A machine cabinet's tube frame needs its two sides closed for good.
- The opening is 948.4 mm wide and 598.4 mm high, between 50.8 mm square steel tubes.
- The outer face lies flush with the tubes' outer faces.
- The cabinet's floor sheet ends 30.4 mm inside that face, so nothing may reach as far as it.
- The panel also braces the frame. A drive at full force pushes the top tube lengthwise with up to 420 N.
- Indoors, with resin and solvent splashes. The frame is coated after the panel is in.
- 240 a year.

The panel has to fill the opening, lie flush and carry shear. I laser cut it from 1.21 mm DC01 and fold all four edges inward, then weld it to the tubes.

The outside measures 947.4 × 597.4 mm, 1 mm less than the opening each way. The folded size can be out by about 0.3 mm and the welded frame's opening by about 0.5 mm, so with only 0.2 mm of play a panel could be up to 0.6 mm too big to go in. The gap is 0.5 mm a side and at most 0.9 mm with the panel centred, which can still be welded.

The returns are 20 mm deep. They lie along the tubes for the weld and keep the edges straight, and they stop 10 mm short of the floor sheet. They end before the corners, so the bends don't run into each other. That leaves a hole about 3 mm square at each corner of the panel, where splashes could get in. I have all four filled with weld and ground flush before the frame is coated.

Shear is 420 / (947 × 1.21) = 0.37 MPa. A flat sheet of this size buckles at roughly 5 MPa, so it needs no ribs.

The model, in build123d, shows the panel before it is welded in, with the four corner holes open:

```python
"""Side panel."""

import math
from build123d import *

SKIN = 1.21
SEAM = 1  # play in all between the panel and its opening
RELIEF = 0.3  # between a bend zone and the edge beside it
DEPTH = 1050
HEIGHT = 700
TUBE = 50.8
BAY_H, BAY_D = HEIGHT - 2 * TUBE, DEPTH - 2 * TUBE
RETURN = 20


def pair(pitch, about=0):
    return about - pitch / 2, about + pitch / 2


def profile(corners, mode=Mode.ADD):
    """Adds to the open sketch a polygon whose corners are (x, y) or (x, y, radius)."""
    face = Face(Wire.make_polygon([c[:2] for c in corners]))
    for radius in sorted({c[2] for c in corners if len(c) > 2}):
        face = face.fillet_2d(radius, [v for v in face.vertices() if any(c[2:] == (radius,) and math.dist(c[:2], (v.X, v.Y)) < 1e-6 for c in corners)])
    add(face, mode=mode)


def beside(points, by):
    """The polyline that runs so far to the left of the given one."""
    ways = [(Vector(b) - Vector(a)).normalized() for a, b in zip(points, points[1:])]
    shifts = [Vector(0, 0, 1).cross(a + b) * (by / (1 + a.dot(b))) for a, b in zip([ways[0], *ways], [*ways, ways[-1]])]
    return [(p[0] + s.X, p[1] + s.Y) for p, s in zip(points, shifts)]


def folded(points, t, radius=None):
    """The section of a sheet that lies to the left of the points, bent with an inside radius of one thickness unless another is given."""
    radius, other = radius or t, beside(points, t)
    left = [(Vector(b) - Vector(a)).cross(Vector(c) - Vector(b)).Z > 0 for a, b, c in zip(points, points[1:], points[2:])]
    near = [(*p, radius + t * turn) for p, turn in zip(points[1:], left)]
    far = [(*p, radius + t * (not turn)) for p, turn in zip(other[1:], left)]
    return [points[0], *near, points[-1], other[-1], *reversed(far), other[0]]


def prism(corners, start, end, plane=Plane.XY, mode=Mode.ADD):
    with BuildSketch(plane.offset(start)) as section:
        profile(corners)
    extrude(section.sketch, amount=end - start, mode=mode)


def pan(wide, high, deep, t, about=(0, 0)):
    """A sheet with its outer face on z = 0 and four returns folded up."""
    for plane, span, other, at, across in ((Plane.XZ, wide, high, about[0], -about[1]), (Plane.YZ, high, wide, about[1], about[0])):
        a, b = pair(span, at)
        prism(folded([(a, deep), (a, 0), (b, 0), (b, deep)], t), *pair(other - 4 * t - 2 * RELIEF, across), plane)


with BuildPart() as panel:
    pan(BAY_D - SEAM, BAY_H - SEAM, RETURN, SKIN)  # its open corners are filled with weld in the frame

result = panel.part
```
